A spring contact that carries 2.5 A in a wet laboratory needs a housing, moulded into plastic in a row at 10 mm pitch, 10,000 a year. Its plunger has a piston 3.4 in diameter and 5 long, with a 2.5 mm tip reaching 4 mm ahead of the piston's front shoulder; from that shoulder's rest position, a cassette presses the tip back until it stands 1 mm ahead. The housing keeps the plunger in, guides it, takes its current, and holds a spring 2.8 in diameter that is 10.5 long at rest; a 22 AWG lead is soldered on behind, and no liquid may pass through.

The bore is blind, so neither buffer nor solder can pass between front and rear. The 17 mm body is a sum: 1.5 floor, 10.5 spring, 5 piston. It is turned, and gilded to keep the contact resistance low.

The spring sits in a 3.0 pocket. Ahead of it a 3.5 bore guides the piston with 0.1 play. The step between them stops the piston after 3.6 mm, so the cassette's 3 mm leaves 0.6 spare.

The mouth closes to 2.7 over the tip and holds the piston by 0.35 a side. Its thin lip is crimped after the plunger is in, which is why I choose C260, a ductile brass. The lip is 0.6 long and stays 0.4 behind the cassette. At the rear a 2.5 mm tail has a cup, 1.2 across and 2.5 deep, for the lead.

CAD program (CadQuery, mm):

```python
"""Contact sleeve. Solder cup, blind spring pocket and piston bore; the piston runs between the ledge and the crimped mouth."""

import cadquery as cq

CHAMFER = 0.3
STROKE = 3.6
SLEEVE_D = 5
SLEEVE_L = 17
MOUTH_D = 2.7
CRIMP_D = 4.5
CRIMP_T = 0.6
BORE_D, POCKET_D, POCKET_FLOOR, TAIL_D, TAIL_L, CUP_D, CUP_L = 3.5, 3, 1.5, 2.5, 4, 1.2, 2.5
PISTON_L = 5
LEDGE = SLEEVE_L - PISTON_L - STROKE

mouth_d = MOUTH_D
crimp_t = CRIMP_T

r, end = SLEEVE_D / 2, SLEEVE_L + crimp_t  # the diamond knurl that keys it in the carrier is drawn smooth

result = (
    cq.Workplane("XZ")
    .polyline([
        (0, CUP_L - TAIL_L), (CUP_D / 2, CUP_L - TAIL_L), (CUP_D / 2, -TAIL_L), (TAIL_D / 2, -TAIL_L), (TAIL_D / 2, 0),
        (r - CHAMFER, 0), (r, CHAMFER), (r, SLEEVE_L), (CRIMP_D / 2, SLEEVE_L), (CRIMP_D / 2, end), (mouth_d / 2, end),
        (mouth_d / 2, SLEEVE_L), (BORE_D / 2, SLEEVE_L), (BORE_D / 2, LEDGE), (POCKET_D / 2, LEDGE),
        (POCKET_D / 2, POCKET_FLOOR), (0, POCKET_FLOOR),
    ])
    .close()
    .revolve(360, (0, 0, 0), (0, 1, 0))
)
```
